A spring balancer on each side of a robot's shoulder pulls on a fixed pin, and swings about it as the arm moves.
- The pin stands in a cast lug, 55 mm thick: 45 mm H8 bore, right through. The lug's outer face is the datum.
- It carries a spherical plain bearing, 40 mm bore and 28 mm wide, centred 35 mm outside that face.
- The balancer's eye is 40 mm wide about the same centre. The eye's opening on the lug's side is 56 mm.
- An end washer, drawn up by an M12 screw, holds the bearing.
- The pull is 8.8 kN at most, square to the pin.
- The pin must not work loose in the lug.

With the load 35 mm out, the worst section is at the lug's face: 8.8 kN × 35 mm = 308 N m, or 34 MPa on 45 mm. Quenched and tempered 42CrMo4 bar, turned and ground, takes that easily.

The root is 45.08 mm and 54 mm long, so it presses into the H8 bore and stops 1 mm short of the lug's inner face. A 58 mm collar seats on the lug and ends 3 mm before the eye, which leaves the eye free to swing. A narrower 48 mm step then reaches through the eye's 56 mm opening and gives the bearing's inner ring its shoulder.

The journal is 39.96 mm, a sliding fit, so the balancer can be taken off without a puller. It is 27.5 mm long, so the washer bears on the ring. The M12 thread is 28 mm deep.

The model, in CadQuery:

```python
"""Balancer pin. z runs outward from the robot's middle plane; the lug's outer face is at z = 245."""

import math
import cadquery as cq

LEAD = 0.8
SLIP = 0.04
HEAVY = 0.08
PITCH = {3: 0.5, 4: 0.7, 5: 0.8, 6: 1, 8: 1.25, 10: 1.5, 12: 1.75, 16: 2, 20: 2.5, 24: 3}
DRILL_POINT = 140
EYE_BEARING_BORE, EYE_BEARING_WIDTH = 40, 28
LUG_FACE = 245
LUG_PIN_D = 45
BALANCER_OUT = 280

JOURNAL = [(48, 9), (EYE_BEARING_BORE - SLIP, EYE_BEARING_WIDTH - 0.5)]
JOURNAL_START = BALANCER_OUT - EYE_BEARING_WIDTH / 2 - JOURNAL[0][1]
JOURNAL_END = BALANCER_OUT + EYE_BEARING_WIDTH / 2 - 0.5

# the turned section (radius, height), with a chamfer on each free corner
start = LUG_FACE - 54
lug_r = (LUG_PIN_D + HEAVY) / 2
collar_r = 58 / 2
shoulder_r, journal_r = JOURNAL[0][0] / 2, JOURNAL[1][0] / 2
shoulder_end = JOURNAL_START + JOURNAL[0][1]

pin = (
    cq.Workplane("XZ")
    .polyline([
        (0, start),
        (lug_r - LEAD, start),
        (lug_r, start + LEAD),
        (lug_r, LUG_FACE),
        (collar_r - LEAD, LUG_FACE),
        (collar_r, LUG_FACE + LEAD),
        (collar_r, JOURNAL_START - LEAD),
        (collar_r - LEAD, JOURNAL_START),
        (shoulder_r, JOURNAL_START),
        (shoulder_r, shoulder_end - LEAD),
        (shoulder_r - LEAD, shoulder_end),
        (journal_r, shoulder_end),
        (journal_r, JOURNAL_END - LEAD),
        (journal_r - LEAD, JOURNAL_END),
        (0, JOURNAL_END),
    ])
    .close()
    .revolve(360, (0, 0), (0, 1))
)

# M12 tapped hole in the outer end, with the core drilled three pitches deeper
size, depth = 12, 28
core = (size - PITCH[size]) / 2
drilled = depth + 3 * PITCH[size]
tapped = (
    cq.Workplane("XZ", origin=(0, 0, JOURNAL_END))
    .polyline([
        (0, 0),
        (size / 2, 0),
        (size / 2, -depth),
        (core, -depth),
        (core, -drilled),
        (0, -drilled - core / math.tan(math.radians(DRILL_POINT / 2))),
    ])
    .close()
    .revolve(360, (0, 0), (0, 1))
)

result = pin.cut(tapped)
```
